- Upper half of a jaw coupling between an electric motor and a gear pump, turning at 1450 rpm about a vertical axis.
- Datum: the motor shaft's lower end, heights upward.
- Shaft: 38 across, 80 long up to the motor face. Its key is 10 wide and 63 long, centred at 40, with its top 22 from the axis.
- Below sits an elastic star, 18 thick: ring 44, six legs 16 wide, 85 across. The other hub's face is at -20, with three jaws of its own between alternate legs.
- The motor is lowered with this hub on it, so the halves must find each other unseen. The hub must not slip down the shaft.
- Worst torque: 56 Nm, a short overload.
- Room: 168 across, in oil mist.
- 300 a year.

Torque comes in through the key and leaves through three jaws, and both loads are small enough for aluminium 6061-T6. On the key: 56 / 0.019 = 2.9 kN over 53 x 3 mm, or 19 MPa. On the jaws: 56 / (3 × 0.033) = 566 N each, about 1.5 MPa of shear at the root.

The hub is turned, the jaws are milled and the keyway is broached. It is 70 long, so it covers the key's whole straight length and stops 10 short of the motor face. At 65 across it leaves 10.2 of metal over the keyway. An M8 set screw threads through there at mid-key and keeps the hub from sliding down.

A disc 86 across and 16 thick carries the jaws. They are 18 long, which leaves 2 to the other hub, so the two do not touch. Their 46 bore clears the star's ring by 1 a side. Chamfers of 1 on the tips lead them between the legs.

The model, in CadQuery:

```python
"""Motor hub."""

from math import asin, cos, degrees, radians, sin
import cadquery as cq

M8 = (8, 1.25)
COUPLING_D = 86
JAW_L = 18
JAW_BORE = 46
JAWS = 3
SPIDER_LEG_W = 16
HUB_CHAMFER, HUB_FILLET = 1, 3
MOTOR_HUB_D = 65
MOTOR_HUB_L = 70
HUB_DISC_T = 16
MOTOR_SHAFT_D = 38
MOTOR_SHAFT_L = 80
KEY_W = 10
KEYWAY = 3.3


def polar(r, angle):
    return r * cos(radians(angle)), r * sin(radians(angle))


def jaw_gaps():
    """The room around the jaws: every second sector, the spider's legs and the bore."""
    r_in, r_out = JAW_BORE / 2, COUPLING_D
    a_in, a_out = (90 / JAWS - degrees(asin(SPIDER_LEG_W / 2 / r)) for r in (r_in, r_out))
    outline = cq.Workplane("XY").circle(2 * COUPLING_D)
    for i in range(JAWS):
        mid = (2 * i + 1) * 180 / JAWS
        outline = (
            outline.moveTo(*polar(r_in, mid - a_in))
            .threePointArc(polar(r_in, mid), polar(r_in, mid + a_in))
            .lineTo(*polar(r_out, mid + a_out))
            .lineTo(*polar(r_out, mid - a_out))
            .close()
        )
    return outline.extrude(-JAW_L)


hub = (
    cq.Workplane("XY", origin=(0, 0, -JAW_L))
    .circle(COUPLING_D / 2)
    .extrude(JAW_L + HUB_DISC_T)
    .faces(">Z")
    .edges()
    .chamfer(HUB_CHAMFER)
    .faces(">Z")
    .workplane()
    .circle(MOTOR_HUB_D / 2)
    .extrude(MOTOR_HUB_L - HUB_DISC_T)
    .faces(">Z")
    .workplane()
    .hole(MOTOR_SHAFT_D)
)

# the root of the hub on its disc
r = MOTOR_HUB_D / 2 + 1
hub = hub.edges(
    cq.selectors.BoxSelector((-r, -r, HUB_DISC_T - 1), (r, r, HUB_DISC_T + 1), boundingbox=True)
).fillet(HUB_FILLET)
hub = hub.faces(">Z").edges().chamfer(HUB_CHAMFER)

hub = hub.cut(jaw_gaps())
hub = hub.faces("<Z").edges().chamfer(HUB_CHAMFER)  # leads the jaws into the spider
hub = hub.rotate((0, 0, 0), (0, 0, 1), 180)  # a jaw in line with the key

keyway = cq.Workplane("XY").box(
    MOTOR_SHAFT_D / 2 + KEYWAY, KEY_W, MOTOR_HUB_L, centered=(False, True, False)
)  # keyed hub 38
set_screw_hole = (
    cq.Workplane("YZ", origin=(0, 0, MOTOR_SHAFT_L / 2))
    .circle(M8[0] / 2)
    .extrude(MOTOR_HUB_D)
)

result = hub.cut(keyway).cut(set_screw_hole)
```
